The lower yoke of a transformer core, 140 mm high, is squeezed between two beams under oil, 600 beams a year. With the middle of the beam's seat as datum, it presses on a 540 x 120 mm liner, though its M12 clamping studs can only pass beyond the yoke, 305 mm to each side at mid-height. Level with the yoke's top it carries wooden coil blocks, 60 mm wide and reaching 39 mm out, at 0 and ±222 mm, and two M12 tie rods at ±111 mm; level with the yoke's bottom, M12 bolts at ±222 mm hold the wooden bearers under the core, rods and bolts standing 29.5 mm out. When the core and coils, about 340 kg, are lifted, four such rods share the weight; the tank allows a length of 680 mm, live bars cross 6 mm above the yoke, and one runs along it 91 mm out.

The studs pull 610 mm apart, yet the beam has to press on the yoke between them. A flat plate would bow away in the middle, so I use a channel. Its 140 mm back covers the liner, and its 58 mm flanges stiffen it against bowing.

The flanges point away from the yoke and serve as shelves. The upper one carries the coil blocks and takes the tie rods, and the lower one takes the bearers' bolts. They clear the live bars by 6 mm in height and 33 mm in depth.

In a lift, a tie rod bends the 5 mm flange, 24.5 mm out from the web. Each rod carries 340 x 9.81 / 4 = 834 N. Spread over 49 mm of flange, that gives 834 x 24.5 / (49 x 5² / 6) = 100 MPa, well within S235.

The beam is folded from 5 mm plate, 660 mm long, since rolled channel of this height has thicker flanges; its corners, drawn square, come out round. It is drilled 13.5 mm for all the M12 threads. An oil-proof paint protects it.

The part in CadQuery (millimetres):

```python
"""Lower beam."""

import cadquery as cq

PACKETS = [(140, 52), (120, 90), (94, 116), (60, 137)]  # strip width and stack depth inside a circle of 150: 150 cm2 net, 1.5 T
YOKE_H, STACK = PACKETS[0][0], PACKETS[-1][1]
LIMB_PITCH = 222
LINER_T = 2
BEAM_L, BEAM_W, BEAM_T = 660, 58, 5
BEAM_Y = STACK / 2 + LINER_T
CLAMP_X, ROD_Y = 305, 100
TIE_X = LIMB_PITCH / 2
CLEAR = {4: 4.5, 5: 5.5, 6: 6.6, 8: 9, 10: 11, 12: 13.5, 20: 21}
SIDES = (1, -1)


def channel_section(width, depth, wall):
    """Channel with its back along x and its flanges toward +y."""
    x = width / 2
    return [(-x, 0), (x, 0), (x, depth), (x - wall, depth), (x - wall, wall), (wall - x, wall), (wall - x, depth), (-x, depth)]


def holes(plane, d, depth, at):
    return cq.Workplane(plane).pushPoints(at).circle(d / 2).extrude(depth)


def yoke_beam(top, bottom):
    """A channel with its back on y = 0, and holes at these x to both sides in its top and bottom flange."""
    section_plane = cq.Plane(origin=(0, 0, 0), xDir=(0, 0, -1), normal=(1, 0, 0))
    return (
        cq.Workplane(section_plane)
        .polyline(channel_section(YOKE_H, BEAM_W, BEAM_T))
        .close()
        .extrude(BEAM_L / 2, both=True)
        .cut(holes("XZ", CLEAR[12], -BEAM_T, [(s * CLAMP_X, 0) for s in SIDES]))
        .cut(holes("XY", CLEAR[12], YOKE_H / 2, [(s * top, ROD_Y - BEAM_Y) for s in SIDES]))
        .cut(holes("XY", CLEAR[12], -YOKE_H / 2, [(s * bottom, ROD_Y - BEAM_Y) for s in SIDES]))
    )


result = yoke_beam(TIE_X, LIMB_PITCH)
```
